A flow sensor chip hangs under a flat circuit board and looks down into a small gas duct. Your part is the duct's roof around the chip.

Datum is the chip's centre on the board's underside. The chip is 2 x 2 mm and reaches 0.5 mm down; its face must lie flush with the roof, and epoxy will fill the gap around it. The duct is 4 mm wide and 18 mm long over its round ends, centred on the chip. It is cut into the floor of a round recess, and that floor lies 0.6 mm below the board. An O-ring groove begins at a diameter of 20.4 mm and must stay clear.

The gas, at up to 8 bar, presses the roof toward the board. Expect dry gases, oxygen among them, at 0 to 50 °C. We build 2,000 a year.

Flushness sets the thickness: 0.5 mm, the same as the chip. That leaves 0.1 mm to the recess floor, so the roof never holds the board off its seat. A little gas can creep through this gap.

The outline is a disc of 19.4 mm. It covers the duct's ends by 0.7 mm and stays 0.5 mm inside the O-ring groove.

In the middle is a window 3.4 mm square with 0.5 mm corners. It leaves 0.7 mm round the chip for placing it and for the epoxy to flow in.

The gas presses the disc against the board, which backs it, so it is simply bonded on. Stainless 304 shim comes flat at this thickness and suits the gases. It is laser cut, then tumbled to take off the burr, which would otherwise stand up in the duct or under the bond. Last, it is washed free of oil, grease and tumbling residue and kept clean until it is bonded: oil can catch fire in oxygen at 8 bar, and it would weaken the bond.

The part in build123d (millimetres):

```python
"""Channel cover. The roof of the duct. It is as thick as the chip, which lies flush in its window.

Drawn upside down: the face on the board lies at z = 0, and +z points down into the duct.
"""

from build123d import *

CHIP_T = 0.5
FAIRING_W = 3.4
FAIRING_R = 0.5
LID_D = 19.4

with BuildPart() as cover:
    with BuildSketch():
        Circle(LID_D / 2)
        RectangleRounded(FAIRING_W, FAIRING_W, FAIRING_R, mode=Mode.SUBTRACT)
    extrude(amount=CHIP_T)

result = cover.part
```
